- One half of the outer shell of a boom that carries two lift rotors under a drone's wing. Each aircraft has two booms, so 200 of these are needed a year.
- Datum: boom's middle; y forward, z from the rotor plane.
- Inside: two upright webs with caps carry vertical bending. The shell closes the section, and takes a sideways moment of 3.2 N m from a motor.
- Rotor pods slide into both ends, at y ±480, where the boom is 46 wide, from z -64 to -22.
- Under the wing its top must stay below z -18.8.
- On the parting plane, above: two nuts, 12 across, at y 14 and -165, and a connector 53 long at y -80, seated at z -22.5.
- Below: two 6 mm leg rods at y 82 and 106, and two controllers at y ±410 in bays 86 long, seated at z -55.
- Weather and rotor wash outside.

The inner webs do the heavy work, so the shell can be a light formed skin. Polycarbonate is tough against stones, and a half shell comes off its mould without undercuts.

It's 960 long with a 1.4 wall. The section is a full oval, 46 wide throughout, 42 high at the pods and 38 under the wing, where its top lies at z -19. Closed by its other half, it takes the motor's 3.2 N m at 3,200 x 23/42,000 = 1.8 MPa.

All holes lie on the parting plane, so each half is trimmed with half-round notches: 12.5 for the nuts and 6.5 for the leg rods. The connector's opening is 64 long, and the controllers' bays are cut up to their seats at z -55.

The rim stands 0.09 short of the parting plane, which leaves room for glue between the halves.

The model, in CadQuery:

```python
"""Left boom half."""

import math
import cadquery as cq

SEAM = 0.09  # from a half shell's rim to its parting plane
STAY_D = 6
ROTOR_Y = 570
BOOM = ((-500, 23, -64, -22, 2.6), (-350, 23, -64, -22, 2.6), (-280, 23, -67, -25, 2.6), (-190, 23, -57, -19, 2.6),
        (110, 23, -57, -19, 2.6), (230, 23, -64, -22, 2.6), (500, 23, -64, -22, 2.6))
BOOM_WALL, BOOM_END = 1.4, 480
BOLT_YS = (14, -165)
NUT_D = 12
BOOM_PLUG_Y = -80
BOOM_PLUG_SEAT = -22.5
LEG_STAYS = (106, 82)
CONTROLLER_AT = (-160, -55)
CONTROLLER_BAY = 86
DSUB_FLANGE = (12.5, 53, 1)


def about(middle, width):
    return middle - width / 2, middle + width / 2


def curve(points):
    return cq.Edge.makeSpline(points, parameters=list(range(len(points))))


def band(outer, inner):
    """The outline between two curves that run side by side."""
    return cq.Wire.assembleEdges([
        outer,
        cq.Edge.makeLine(outer.endPoint(), inner.endPoint()),
        inner,
        cq.Edge.makeLine(inner.startPoint(), outer.startPoint()),
    ])


def stations(a, b, step):
    count = max(round((b - a) / step), 1)
    return [a + (b - a) * k / count for k in range(count + 1)]


def blend(rows, at):
    """The sizes between two rows, on smooth curves that never overshoot them."""
    rates = [[(v - u) / (b[0] - a[0]) for u, v in zip(a[1:], b[1:])] for a, b in zip(rows, rows[1:])]
    slopes = [rates[0], *([2 * p * q / (p + q) if p * q > 0 else 0 for p, q in zip(a, b)] for a, b in zip(rates, rates[1:])), rates[-1]]
    k = max([0] + [i for i, row in enumerate(rows[:-1]) if row[0] <= at])
    h = rows[k + 1][0] - rows[k][0]
    t = (at - rows[k][0]) / h
    return [(1 + 2 * t) * (1 - t) ** 2 * a + t * (1 - t) ** 2 * h * p + t * t * (3 - 2 * t) * b + t * t * (t - 1) * h * q
            for a, b, p, q in zip(rows[k][1:], rows[k + 1][1:], slopes[k], slopes[k + 1])]


class Hull:
    """A body along y through superelliptic sections. Depth is measured inward from its skin."""

    def __init__(self, rows, step):
        self.rows = rows
        self.step = step

    def size(self, y):
        return blend(self.rows, y)

    def level(self, x, y, z):
        half, low, high, full = self.size(y)
        return (abs(x / half) ** full + abs((2 * z - low - high) / (high - low)) ** full) ** (1 / full)

    def normal(self, p):
        steps = (cq.Vector(0.05, 0, 0), cq.Vector(0, 0.05, 0), cq.Vector(0, 0, 0.05))
        return cq.Vector(*(self.level(*(p + e).toTuple()) - self.level(*(p - e).toTuple()) for e in steps)).normalized()

    def point(self, y, angle, depth=0):
        """Angle runs from -90 at the keel to 90 at the spine."""
        half, low, high, full = self.size(y)
        c, s = math.cos(math.radians(angle)), math.sin(math.radians(angle))
        r = (abs(c) ** full + abs(s) ** full) ** (-1 / full)
        skin = cq.Vector(half * r * c, y, (low + high) / 2 + (high - low) / 2 * r * s)
        out = self.normal(skin)
        return skin - cq.Vector(out.x, 0, out.z) * (depth / (1 - out.y ** 2))

    def arc(self, y, start, end, depth=0):
        return [self.point(y, start + (end - start) * k / 20, depth) for k in range(21)]

    def flank(self, y, depth=0, seam=0):
        points = self.arc(y, -90, 90, depth)
        return curve([cq.Vector(seam, y, points[0].z), *points[1:-1], cq.Vector(seam, y, points[-1].z)])

    def half_shell(self, y0, y1, wall):
        return [band(self.flank(y, 0, SEAM), self.flank(y, wall, SEAM)) for y in stations(y0, y1, self.step)]


BOOM_BODY = Hull(BOOM, 20)


def make_right_boom_half():
    """The right half of either boom."""
    half = cq.Workplane(obj=cq.Solid.makeLoft(BOOM_BODY.half_shell(-BOOM_END, BOOM_END, BOOM_WALL)))

    # The openings for the rear controller, the plug and the front controller, in side view.
    plug = (
        cq.Workplane("YZ")
        .center(BOOM_PLUG_Y, BOOM_PLUG_SEAT + 10)
        .rect(DSUB_FLANGE[1] + 11, 20)
        .extrude(30, both=True)
        .edges("|X").fillet(4.5)
    )
    half = half.cut(plug)
    for y in about(0, 2 * (ROTOR_Y + CONTROLLER_AT[0])):
        controller = (
            cq.Workplane("YZ")
            .center(y, CONTROLLER_AT[1] - 10)
            .rect(CONTROLLER_BAY, 20)
            .extrude(30, both=True)
            .edges("|X").fillet(4.5)
        )
        half = half.cut(controller)

    # For the nuts above and the leg's stays below.
    for y in BOLT_YS:
        top = BOOM_BODY.size(y)[2] + 2
        half = half.cut(cq.Workplane("XY", origin=(0, y, top)).circle((NUT_D + 0.5) / 2).extrude(-8))
    for y in LEG_STAYS:
        bottom = BOOM_BODY.size(y)[1] - 2
        half = half.cut(cq.Workplane("XY", origin=(0, y, bottom)).circle((STAY_D + 0.5) / 2).extrude(8))
    return half


piece = make_right_boom_half()

result = piece.mirror("YZ")
```
